On the floor of a gearbox, an eccentric with 2 mm throw on an upright shaft works a sprung plunger, 12 mm in diameter and 36 mm long, and this part makes a pump of it, with check balls of 5 and 8 mm and an M10x1 pipe union on top that feeds the gears less than 0.2 m above. Taken from the shaft's axis and from the flat seat on the floor, the plunger lies 32 mm high with its rear end 55 mm out at mid-stroke, the seat reaches from 46 to 91 mm out and is 50 mm wide, one gear of 48 mm radius fills the heights from 6 to 20 mm, and another of 36 mm radius starts at 54 mm. Oil stands at least 15 mm above the seat, the shaft runs at 542 to 1,754 rpm, and 300 pumps are built a year.

Each turn moves the plunger 4 mm, so the pump gives 113 mm² x 4 mm = 0.45 cm³, or about 0.24 l/min at 542 rpm. The pressure is slight, and the body's shape follows from the gears around it.

The block starts 52 mm from the shaft, 4 mm clear of the large gear. Only a nose reaches over that gear, to 28 mm from the axis, with its underside at 22 mm, 2 mm above the gear. It makes the barrel long enough to guide the plunger over at least 25 mm, two diameters. The large gear comes closest at the 8 mm radius in the corner under the nose, where 0.8 mm is left.

One stepped hole from the top, 3.5, 6 and 10 mm wide, crosses the barrel's inner end. Its steps are the two valve seats, below and above the barrel, and both balls drop in from above. Oil enters through a 5 mm hole at the back, 9 mm up: under the surface, but off the floor where dirt settles.

I mill the body from continuously cast iron bar, and ream the barrel. Two M6 screws pass right through it into the floor.

The model, in OpenSCAD:

```openscad
// Oil pump body. Oil comes in low at the back; one stepped hole holds the two balls, under and over the barrel.

$fn = 96;
eps = 0.01;

CLEAR_6 = 6.6;  // clearance hole for an M6 screw

OIL_BODY = [52, 86, 59];  // front, back, height
OIL_NOSE = [28, 22, 44];  // the barrel's mouth, underside and top
OIL_BODY_W = 40;
OIL_BODY_R = 8;
OIL_PLUNGER_D = 12;
OIL_BARREL_END = 78;
OIL_BARREL_Z = 32;
OIL_VALVE_X = 72;
OIL_INLET_D = 5;
OIL_INLET_Z = 9;
SUCTION_VALVE = [3.5, 20];  // seat, z
DELIVERY_VALVE = [6, 42];
UNION_D = 10;
OIL_PUMP_SCREW_LENGTH = 70;
OIL_PUMP_SCREWS = [for (y = [-14, 14]) [78, y, OIL_BODY[2]]];

back = OIL_BODY[1];
height = OIL_BODY[2];

// A cylinder from z0 to z1.
module bore(d, z0, z1) {
    translate([0, 0, z0]) cylinder(d = d, h = z1 - z0);
}

// A stepped bore from z = start; each step is [diameter, z at its end].
module turned(start, steps) {
    rotate_extrude()
        polygon([
            [0, start],
            for (i = [0 : len(steps) - 1])
                each [
                    [steps[i][0] / 2, i == 0 ? start : steps[i - 1][1]],
                    [steps[i][0] / 2, steps[i][1]]
                ],
            [0, steps[len(steps) - 1][1]]
        ]);
}

module oil_pump_side() {
    front = OIL_BODY[0];
    mouth = OIL_NOSE[0];
    under = OIL_NOSE[1];
    top = OIL_NOSE[2];
    // Only the inner corners, where the nose meets the body, are rounded.
    offset(r = -OIL_BODY_R) offset(delta = OIL_BODY_R)
        polygon([
            [front, 0], [back, 0], [back, height], [front, height],
            [front, top], [mouth, top], [mouth, under], [front, under]
        ]);
}

difference() {
    rotate([90, 0, 0])
        linear_extrude(height = OIL_BODY_W, center = true)
            oil_pump_side();

    // Barrel
    translate([0, 0, OIL_BARREL_Z]) rotate([0, 90, 0])
        bore(OIL_PLUNGER_D, 0, OIL_BARREL_END);

    // Inlet
    translate([0, 0, OIL_INLET_Z]) rotate([0, 90, 0])
        bore(OIL_INLET_D, OIL_VALVE_X - SUCTION_VALVE[0], back + eps);

    // Valves and union
    translate([OIL_VALVE_X, 0, 0])
        turned(OIL_INLET_Z, [SUCTION_VALVE, DELIVERY_VALVE, [UNION_D, height + eps]]);

    // Clearance holes for the screws
    for (place = OIL_PUMP_SCREWS)
        translate(place) bore(CLEAR_6, -OIL_PUMP_SCREW_LENGTH, eps);
}
```
